In a toy robot's right leg, the outer half of the shin joins thigh to shoe. Measure y rearward and z up from the floor under the hip, and depth outward from the middle plane, where the inner half meets it. The knee is at (−6, 134) and the ankle at (19, 53). Screws of 2.6 mm come from the inner half there and at (−15.2, 64) and (17, 96), in tubes that end 10.4 mm out. The thigh's knee block is 12.5 mm deep, with an 8.3 mm bore, and swings ±7.6°. The shoe's lug is 8.5 mm deep and swings ±2.5°. Centred 3 × 12 mm pins carry a 4 mm thick link at (−25, 114) and a 4.8 mm spring at (7.5, 102). A forward push of 30 N on the heel swings the thigh to its stop, 10° forward, and there puts 300 N on the link's pin, shared by both halves; the spring pulls 18 N. 60,000 a year.

The plane where the halves meet crosses the pins, so each pin can be dropped into blind sockets and shut in, with no clips. The part is an ABS moulding with 2 mm walls that opens straight.

Its half of the link pin's load is about 150 N. That socket is tied to the shin's front wall by a rib. Both sockets have 1.4 mm walls and stop the pin 6 mm from the middle plane. They begin 2.2 mm out at the link and 2.7 mm at the spring, which also keeps those two centred.

At the knee an 8 mm post starts 10.5 mm out, just where the inner tube ends, so the outer wall of the thigh's block turns on it. All four bosses enter their tubes by 1.2 mm and locate the halves. The shell is notched 0.25 mm deeper than block and lug. Round discs of 23 and 25 mm cover the two joints, dished by 0.8 mm, and curved grooves mark the calf.

CAD program (CadQuery, mm):

```python
"""Right shin outer."""

import math
from itertools import accumulate
import cadquery as cq

WALL = 2.0
DRAFT = 1.0
LINE_DEPTH = 0.5  # panel lines
PIN_DRAFT, POST_DRAFT = 0.6, 0.9  # of bores and ribs; of bosses and wells
PILOT_D = 2.05
PILOT_DEEP = 18
BOSS_D, TUBE_D = 5.4, 8.0
SPIGOT = 1.2  # each screw's tube reaches so far over its boss, and locates the two halves
LIP, LIP_IN, LIP_PLAY = 1.2, 1.03, 0.08  # the stepped lip in a seam: height, depth under the skin, clearance
PIN_D = 3.0
KNEE = (-6, 134)
ANKLE = (19, 53)
SHIN_ROWS = [(52, -20, 30.5, 26, 4, 3.8), (58, -21, 32, 27.5, 4, 3.8), (75, -24, 31.5, 26.5, 4.2, 3.4), (100, -28.5, 27, 24.5, 4.6, 3.4),
             (122, -32, 19, 22, 4.8, 3.8), (129, -32, 16.5, 21.5, 4.8, 4)]
KNEE_DISC_D, KNEE_DISC_W = 23, 22.7
TONGUE_W = 12.5
TONGUE_Y = (-28, 12)
ANKLE_DISC_D, ANKLE_DISC_W = 25, 30.5
DISH = 0.8  # the outer discs are dished
INSTEP, INSTEP_W = (-23, -12, 50.4, 72), 10
LUG_Y, LUG_W = -9.5, 8.5  # on the shoe, inside the shin
SHIN_SCREWS = [KNEE, ANKLE, (-15.2, 64), (17, 96)]
SHIN_MEET = 9.2
KNEE_LINK = (-25, 114)
LINK_T = 4
LINK_PIN_L = 12
SPRING_PIN = (7.5, 102)
CENTRING_SPRING_L = 4.8


def tan(degrees):
    return math.tan(math.radians(degrees))


def stations(rows, inset, step):
    """Evenly spaced rows on smooth curves through the given ones, moved in by inset."""
    gap = lambda a, b: math.hypot(b[0] - a[0], max(abs(b[i] - a[i]) for i in (1, 2, 3)))
    spans = [gap(a, b) for a, b in zip(rows, rows[1:])]
    rates = [[(q - p) / h for p, q in zip(a, b)] for a, b, h in zip(rows, rows[1:], spans)]
    slopes = [rates[0], *([2 * p * q / (p + q) if p * q > 0 else 0 for p, q in zip(a, b)] for a, b in zip(rates, rates[1:])), rates[-1]]
    fine = [[(1 + 2 * t) * (1 - t) ** 2 * a + t * (1 - t) ** 2 * h * p + t * t * (3 - 2 * t) * b + t * t * (t - 1) * h * q
             for a, b, p, q in zip(rows[k], rows[k + 1], slopes[k], slopes[k + 1])]
            for k, h in enumerate(spans) for t in (j / math.ceil(4 * h) for j in range(math.ceil(4 * h)))] + [list(rows[-1])]
    if inset:
        def moved(at):
            near = [(r, math.sqrt(inset ** 2 - (r[0] - at) ** 2)) for r in fine if abs(r[0] - at) < inset]
            return [at, *(s * max(s * r[i] + reach for r, reach in near) for i, s in ((1, 1), (2, -1), (3, -1))),
                    *min(fine, key=lambda r: abs(r[0] - at))[4:]]
        first, last = rows[0][0] + inset, rows[-1][0] - inset
        fine = [moved(first + (last - first) * (1 - math.cos(math.pi * k / 160)) / 2) for k in range(161)]
    run = [0, *accumulate(gap(a, b) for a, b in zip(fine, fine[1:]))]
    count, out = min(max(round(run[-1] / step), 5), 30), []
    for j in range(count + 1):
        s = run[-1] * j / count
        k = max(i for i in range(len(run) - 1) if run[i] <= s + 1e-9)
        out.append([a + (b - a) * (s - run[k]) / (run[k + 1] - run[k]) for a, b in zip(fine[k], fine[k + 1])])
    return out


def fullness(n):
    """Length of a quarter curve's handles: n = 2 gives an ellipse, n = 5 a square with round corners."""
    return (0.5 ** (1 / n) - 0.5) / 0.375


# u and v lie in the parting plane (Y and Z), w rises along the pull of the mould (X)

def outline(u0, u1, v0, v1, w, inset=0.0, r=0.0):
    """A rectangle at height w, moved in by inset; r rounds its first corner."""
    u0, u1, v0, v1 = u0 + inset, u1 - inset, v0 + inset, v1 - inset
    if not r:
        return cq.Wire.makePolygon([cq.Vector(w, u, v) for u, v in ((u0, v0), (u1, v0), (u1, v1), (u0, v1))], close=True)
    r = max(r - inset, 0.1)
    c = r * (1 - math.sqrt(0.5))
    return (
        cq.Workplane("YZ", origin=(w, 0, 0))
        .moveTo(u0 + r, v0)
        .lineTo(u1, v0)
        .lineTo(u1, v1)
        .lineTo(u0, v1)
        .lineTo(u0, v0 + r)
        .threePointArc((u0 + c, v0 + c), (u0 + r, v0))
        .close()
        .val()
    )


def prism(sides, w0, w1, draft=DRAFT, inset=0.0, r=0.0):
    """A drafted extrusion: the outline holds at w0 and shrinks toward w1 (it grows, with a negative draft)."""
    wires = [outline(*sides, w0, inset, r), outline(*sides, w1, inset + tan(draft) * abs(w1 - w0), r)]
    return cq.Workplane(obj=cq.Solid.makeLoft(wires, True))


def post(spot, d, w0, w1, draft=PIN_DRAFT):
    """A round post: d holds at w0."""
    base = cq.Plane(origin=(w0, *spot), xDir=(0, 0.6, 0.8), normal=(math.copysign(1, w1 - w0), 0, 0))
    high = abs(w1 - w0)
    return cq.Workplane(obj=cq.Solid.makeCone(d / 2, d / 2 - tan(draft) * high, high).moved(cq.Location(base)))


def band(points, wide, w0, w1=60.0, aside=0.0):
    """A narrow wall along a smooth curve through the points; it may lie aside to the left."""
    curve = cq.Edge.makeSpline([cq.Vector(u, v, 0) for u, v in points])
    count = 3 * len(points)
    left_rail, right_rail = [], []
    for k in range(count + 1):
        p, t = curve.positionAt(k / count), curve.tangentAt(k / count)
        for rail, off in ((left_rail, aside + wide / 2), (right_rail, aside - wide / 2)):
            rail.append((p.x - t.y * off, p.y + t.x * off))
    return (
        cq.Workplane("YZ", origin=(w0, 0, 0))
        .spline(left_rail)
        .lineTo(*right_rail[-1])
        .spline(right_rail[-2::-1], includeCurrent=True)
        .close()
        .extrude(w1 - w0)
    )


def rebate(run):
    """The step that takes the other half's lip, along a run of the skin's outline that goes anticlockwise."""
    return band(run, WALL - 0.5, -0.5, LIP + 0.15, LIP_IN - LIP_PLAY + (WALL - 0.5) / 2)


def shin_loft(inset=0.0, step=6.0):
    """Half of a sculpted body along v, through rows (v, u0, u1, height, n at u0, n at u1); it reaches a little past the parting."""
    rows, wires, low = stations(SHIN_ROWS, inset, step), [], -1.0 - 0.5 * inset - 0.1 * (inset > 0)
    for j, (v, u0, u1, high, n0, n1) in enumerate(rows):
        a, b = rows[max(j - 1, 0)], rows[min(j + 1, len(rows) - 1)]
        lean = tan(DRAFT) * min(math.hypot(1, max(abs(b[1] - a[1]), abs(b[2] - a[2])) / (b[0] - a[0])), 3)
        flanks = []
        for u, k, way in ((u0, fullness(n0), 1), (u1, fullness(n1), -1)):
            top = low + k * (high - low)
            shoulder = u + way * lean * top
            flanks.append([(u + way * lean * low, low), (shoulder, top), (shoulder + (1 - k) * ((u0 + u1) / 2 - shoulder), high)])
        slant = tan(DRAFT) * (1 - 2 * j / (len(rows) - 1))  # draft on the two end faces
        p = [cq.Vector(w, u, v + slant * w) for u, w in flanks[0] + flanks[1][::-1]]
        arch = cq.Edge.makeSpline(
            [p[0], (p[2] + p[3]) * 0.5, p[5]],
            tangents=[(p[1] - p[0]) * 3, (p[3] - p[2]) * 1.5, (p[5] - p[4]) * 3],
            parameters=[0, 1, 2],
            scale=False,
        )
        wires.append(cq.Wire.assembleEdges([arch, cq.Edge.makeLine(p[5], p[0])]))
    return cq.Workplane(obj=cq.Solid.makeLoft(wires))


def disc(spot, d, high, inset):
    """A joint's barrel with a rounded rim."""
    r, top, edge = d / 2 - inset, high - inset, max(2 - inset, 0.4)
    low = -0.7 - inset
    base = cq.Plane(origin=(low, *spot), xDir=(0, 0, -1), normal=(1, 0, 0))
    barrel = cq.Solid.makeCone(r + tan(DRAFT) * high, r, top - low).moved(cq.Location(base))
    return cq.Workplane(obj=barrel).faces(">X").edges().fillet(edge)


def shin_form(inset=0.0):
    return (
        shin_loft(inset)
        .union(disc(KNEE, KNEE_DISC_D, KNEE_DISC_W, inset))
        .union(disc(ANKLE, ANKLE_DISC_D, ANKLE_DISC_W, inset))
        .union(prism(INSTEP, -0.6 - inset, INSTEP_W - inset, DRAFT, inset, 1))
    )


def pilot(spot, meet):
    """The hole that a tapping screw cuts into."""
    return post(spot, PILOT_D, meet - 0.01, meet + PILOT_DEEP)


def boss(spot, meet, top=45.0):
    """A boss that a tapping screw cuts into, from the height meet up."""
    return post(spot, BOSS_D, meet, top, -POST_DRAFT).cut(pilot(spot, meet))


def pivot_post(spot, meet):
    """A screw post that a joint turns on: as thick as a screw's tube, but for the end that enters that tube."""
    return (
        post(spot, TUBE_D, meet + SPIGOT + 0.1, 45, -POST_DRAFT)
        .union(post(spot, BOSS_D, meet, meet + SPIGOT + 1, -POST_DRAFT))
        .cut(pilot(spot, meet))
    )


def lead_in(spot, d, w, deep):
    """The chamfer of a bore that opens at the height w and runs up from there."""
    return post(spot, d, w + deep, w - 0.1, -45)


def socket(spot, d, meet, end, top=45.0, rib=None):
    """A boss that takes the end of a steel pin, which stops on a shoulder at the height end."""
    body = post(spot, d + 2.8, meet, top, -POST_DRAFT)
    if rib is not None:
        body = body.union(rib)
    return (
        body.cut(post(spot, d + 0.05, end + 0.1, meet - 1, -PIN_DRAFT))
        .cut(lead_in(spot, d + 0.05, meet, 0.45))
        .cut(post(spot, max(d - 0.7, 1.7), meet, top + 1))
    )


def flanks(first, second):
    """Runs of the shin's seam, each between two heights: down its u0 edge and up its u1 edge."""
    fine = stations(SHIN_ROWS, 0, 1)
    return [[(r[edge], r[0]) for r in fine[::way] if ends[0] <= r[0] <= ends[1]] for edge, way, ends in ((1, -1, first), (2, 1, second))]


def shin_half():
    y, z = KNEE_LINK
    rib = prism((y - 9, y, z - 0.8, z + 0.8), LINK_T / 2 + 0.6, 45, -PIN_DRAFT)  # the link's socket is tied to the front wall
    features = [
        *(pivot_post(p, SHIN_MEET) for p in SHIN_SCREWS[:2]),
        *(boss(p, SHIN_MEET) for p in SHIN_SCREWS[2:]),
        socket(KNEE_LINK, PIN_D, LINK_T / 2 + 0.2, LINK_PIN_L / 2, rib=rib),
        socket(SPRING_PIN, PIN_D, CENTRING_SPRING_L / 2 + 0.3, LINK_PIN_L / 2),
    ]
    posts = features[0]
    for feature in features[1:]:
        posts = posts.union(feature)

    shell = (
        shin_form()
        .cut(shin_form(WALL))
        .cut(cq.Workplane("YZ").rect(1000, 1000).extrude(-200))
        .cut(prism((TONGUE_Y[0] - 0.9, TONGUE_Y[1] + 0.9, 119, 150), -1, TONGUE_W + 0.25))
        .cut(prism((LUG_Y - 1.4, 36, 36, 57), -1, LUG_W + 0.25))
        .union(posts.intersect(shin_form(WALL / 2)))  # bosses and ribs, trimmed where they run into the wall
    )
    for run in flanks((75, 111), (68, 118)):
        shell = shell.cut(rebate(run))
    return shell


def make_left_shin_outer():
    scallops = [[(4, 95), (-7, 100.5), (-15, 98), (-16, 91), (-6, 86.5)], [(14, 77.5), (0, 76.5), (-11, 72.5), (-15, 66.5), (-9, 63)], [(6, 112), (9, 92), (12, 80)]]
    discs = [(KNEE, KNEE_DISC_W, 15), (ANKLE, ANKLE_DISC_W, 16)]
    shell = shin_half()
    core = shin_loft(LINE_DEPTH)
    for curve in scallops:
        shell = shell.cut(band(curve, 1.0, 10).cut(core))
    for spot, w, d in discs:
        shell = shell.cut(post(spot, d - 3, w - DISH, w + 0.2, -60))
    return shell


left = make_left_shin_outer()

result = left.mirror("YZ")
```
